The narrow jaw of a timber grab is a hollow box with two side plates, 35 mm apart inside. This is the side plate; 600 a year.

Origin at the jaw's pivot, first figure toward the tip, second up, jaws closed.

- A pivot tube of 69.8 mm outside diameter passes through at the origin.
- A 45 mm link pin sits at (-54, 67). Up to 107 kN per plate; a 10 mm doubler will be added on the outside there.
- An M10 screw at (-56, 16) locks that pin.
- The tip reaches about 635 mm out, 124 mm below the pivot.
- Logs need a free circle of 270 mm radius about (420, 95).
- Nothing lower than 285 mm below the pivot.
- The jaw passes between two tines 66 mm apart.
- If this jaw alone is held, it sees 13.3 kNm about the pivot.
- Edges scrape on bark, stones and soil.

Its edges plough through soil and bark, so the plate is wear steel of 450 HB. At 10 mm, two of them round the 35 mm box make 55 mm, which leaves 5.5 mm to each tine.

Pivot, link ear and tip are one flat outline, cut by laser. The link's force therefore goes into the jaw without a welded arm. The ear has a 48 mm radius round the link pin, where plate and doubler together see 107,000 / (45 × 20) = 119 MPa.

The log side is hollowed to a 277 mm radius and the back bulges to 346 mm. That makes the jaw deep in the middle of its reach and slim at the tip, which ends in a 10 mm radius and slides under logs.

The tube's hole has 0.4 mm of slip for welding. The link bore and the M10 thread are finished in the welded jaw, in line with the doubler.

The model, in build123d:

```python
"""Cheek."""

import math
from build123d import *

CRANK, UPPER_ANGLE = 86, 129
PLATE = 10
MOUTH = 1
SLIP = 0.4  # a laser-cut hole over the piece that is welded into it
CHEEK_TIP, CHEEK_BACK, CHEEK_EAR_R, CHEEK_HUB_R = (626, -124, 10), (338, 70, 346), 48, 58
CHEEK_FACE, CHEEK_THROAT = (420, 95, -277), (148, -12, -70)
AXLE_BOLT = 51
AXLE_ANGLE = 268
TUBE_HOLE = 70
TUBE_D = TUBE_HOLE - SLIP / 2
LINK_D = 45
SCREW_D = 10


def polar(length, angle, start=(0, 0)):
    return start[0] + length * math.cos(math.radians(angle)), start[1] + length * math.sin(math.radians(angle))


def bearing(a, b):
    return math.degrees(math.atan2(b[1] - a[1], b[0] - a[0]))


def flank(a, b):
    """The straight edge from circle a to circle b of an outline: its outward angle and its two ends."""
    angle = bearing(a, b) - math.degrees(math.acos((a[2] - b[2]) / math.dist(a[:2], b[:2])))
    return angle, polar(a[2], angle, a), polar(b[2], angle, b)


def belt(*circles):
    """An outline of arcs and tangents, anticlockwise round circles (x, y, radius); a radius of 0 is a corner."""
    flanks = [flank(a, b) for a, b in zip(circles, circles[1:] + circles[:1])]
    with BuildSketch() as outline:
        with BuildLine():
            for circle, before, after in zip(circles, flanks[-1:] + flanks[:-1], flanks):
                if circle[2]:
                    way = math.copysign(1, circle[2])
                    turn = way * (way * (after[0] - before[0]) % 360)
                    ThreePointArc(before[2], polar(circle[2], before[0] + turn / 2, circle), after[1])
                Line(after[1], after[2])
        make_face()
    return outline.sketch


def rims(part, d):
    return part.edges().filter_by(GeomType.CIRCLE).filter_by(lambda e: abs(2 * e.radius - d) < 0.001)


UPPER_AT = polar(CRANK, UPPER_ANGLE)
CHEEK_HUB, CHEEK_TAP = (0, 0, CHEEK_HUB_R), polar(AXLE_BOLT, AXLE_ANGLE, UPPER_AT)


def blank_cheek():
    return belt((*UPPER_AT, CHEEK_EAR_R), CHEEK_HUB, CHEEK_BACK, CHEEK_TIP, CHEEK_FACE, CHEEK_THROAT, CHEEK_HUB)


with BuildPart() as cheek:
    extrude(blank_cheek(), PLATE, dir=(0, 0, 1))
    Hole((TUBE_D + SLIP) / 2)
    with Locations(UPPER_AT):
        Hole(LINK_D / 2)
    chamfer(rims(cheek, LINK_D), MOUTH)
    with Locations(CHEEK_TAP):
        Hole(SCREW_D / 2)

result = cheek.part
```
